An installer laces eight insulated wires into this part, trims them and sets it on a terminal block, where two closing doors drive it home; 500,000 a year, V-0 insulation. Take y back from the block's rear face, x and z from its centre. The wires, about 1.1 mm thick, must end centred at y -2.35 along z, across blades 0.4 mm thick at x ±1.65 and ±4.05, z ±4.9, with 40 N each. The block's slots are 1.3 mm wide, through towers at z 3.55 to 6.9 on both sides. Between its sides, 10.5 mm apart, lugs fill z -1.55 to -0.05 from x ±4.55 outward, so that a reversed part is refused. The doors turn about x ±5.3, y -10.7, and press with flat faces, 1.8 mm wide at z ±5.8, that end at y 2.35. They are squeezed 15.7 mm behind their pivots, with 100 N at most. The space inside them is 13.4 x 18 mm.

Eight wires need 320 N from a squeeze of 100 N, so the cap's back has to work as a cam. I mould it in V-0 polycarbonate with a straight pull; the core forms the combs and stuffers.

Curved ramps fall 1.1 mm from its two crests to each side. They flatten toward the middle, so the force grows as the wires go in. Near shut, at a friction of 0.3, the gain is 2 x 15.7 / (3.9 + 0.3 x 13) = 4.0; over the stroke I take 3.5, which gives 91 N, to be tested.

The pairs pass a 6.6 mm hole, and a post parts each one. Combs outside the towers grip the wires' ends in slots of 0.95 mm. Stuffers, 1.1 mm wide, push each wire down on both sides of its blade, with a gap of 0.9 mm for the blade.

Two keys, 4.6 mm long, pass beside the lugs one way round only.

The model, in CadQuery:

```python
"""Wire cap. Here the block's rear face is at y = 23.2, not 0; y runs back, and x and z are from the block's centre."""

import cadquery as cq

MOULD_DRAFT = 0.6
BREAK = 0.2
DOOR_TOP = 10.3
PRESS_Y = 25.55
PRESS_Z = 5.8
PRESS_W = 1.8
IDC_PITCH = 2.4
PAIR_X = 2.85
IDC_ROW = 4.9
IDC_XS = [pair * PAIR_X + blade * IDC_PITCH / 2 for pair in (1, -1) for blade in (1, -1)]
FIT = 0.05
WALL = 1.15
BLOCK_X = 6.4
BLOCK_END = 23.2
ROW_IN = 3.55
ROW_OUT = 6.9
WIRE_D = 1.1
WIRE_MAX = 1.6
WIRE_Y = 20.85
CAP_T, CAP_COMB_Y, CAP_GRIP, STUFFER_W, BLADE_GAP, CAP_HOLE, CAP_CREST = 1.2, 19.9, 0.95, 1.1, 0.9, 6.6, 1.4
KEY_W, KEY_Y, POST_D = 1.5, 18.6, 1.3
WIRE_SEAT = WIRE_Y + WIRE_D / 2


def across(y):
    """The sketch plane (x, z) at y."""
    return cq.Workplane("XZ", origin=(0, y, 0))


def wire_slots(*half):
    """A slot for each column of wires, seen from above; half is one flank."""
    slots = cq.Workplane("XY")
    for x in IDC_XS:
        points = [(x + u, y) for u, y in half] + [(x - u, y) for u, y in half[::-1]]
        slots = slots.polyline(points).close()
    return slots


comb, back, crest = ROW_OUT + 2 * FIT, BLOCK_END + CAP_T, PRESS_Y - FIT
rim, key, post = comb + WALL + 0.1, BLOCK_X - WALL, ROW_IN - FIT - POST_D / 2

# the pairs pass its hole, and the jacket ends behind it
cap = across(BLOCK_END).rect(2 * BLOCK_X, 2 * rim).circle(CAP_HOLE / 2).extrude(-CAP_T)

# combs that grip the wires' ends, and a post that parts each pair and leads it square into its slots
combs = (
    across(BLOCK_END)
    .pushPoints([(0, (comb + rim) / 2), (0, -(comb + rim) / 2)])
    .rect(2 * BLOCK_X, rim - comb)
    .extrude(BLOCK_END - CAP_COMB_Y, taper=MOULD_DRAFT)
)
posts = (
    across(BLOCK_END)
    .rarray(2 * PAIR_X, 2 * post, 2, 2)
    .circle(POST_D / 2)
    .extrude(BLOCK_END - CAP_COMB_Y, taper=MOULD_DRAFT)
)
slots = wire_slots(
    (WIRE_MAX / 2, CAP_COMB_Y), (CAP_GRIP / 2, CAP_COMB_Y + 0.4), (CAP_GRIP / 2, WIRE_SEAT)
).extrude(DOOR_TOP, both=True)
cap = cap.union(combs).union(posts).cut(slots)

# two keys guide it between the block's sides; the wrong way round they hold it 4.6 off, and the doors can't shut
key_x, key_z = key - (WALL + 0.1) / 2, FIT + KEY_W / 2
keys = (
    across(BLOCK_END)
    .pushPoints([(key_x, key_z), (-key_x, key_z)])
    .rect(WALL + 0.1, KEY_W)
    .extrude(BLOCK_END - KEY_Y, taper=MOULD_DRAFT)
)
cap = cap.union(keys).faces("<Y").edges().chamfer(BREAK)

# stuffers, which push each wire down on both sides of its blade
for z0, z1 in (
    (ROW_IN - 0.2, IDC_ROW - BLADE_GAP / 2),
    (IDC_ROW + BLADE_GAP / 2, comb + 0.1),
):
    stuffers = (
        across(BLOCK_END)
        .pushPoints([(x, side * (z0 + z1) / 2) for x in IDC_XS for side in (1, -1)])
        .rect(STUFFER_W, z1 - z0)
        .extrude(BLOCK_END - WIRE_SEAT, taper=MOULD_DRAFT)
    )
    cap = cap.union(stuffers)

# ramps that flatten as the wires go in: the cap takes 3.5 times the squeeze
ramp = (
    cq.Workplane("XY", origin=(0, 0, PRESS_Z))
    .moveTo(0, back)
    .lineTo(0, crest)
    .lineTo(CAP_CREST, crest)
    .tangentArcPoint((BLOCK_X, back), relative=False)
    .close()
    .extrude(PRESS_W / 2, both=True)
    .mirror("YZ", union=True)
)
cap = cap.union(ramp).union(ramp.mirror("XY"))

result = cap
```
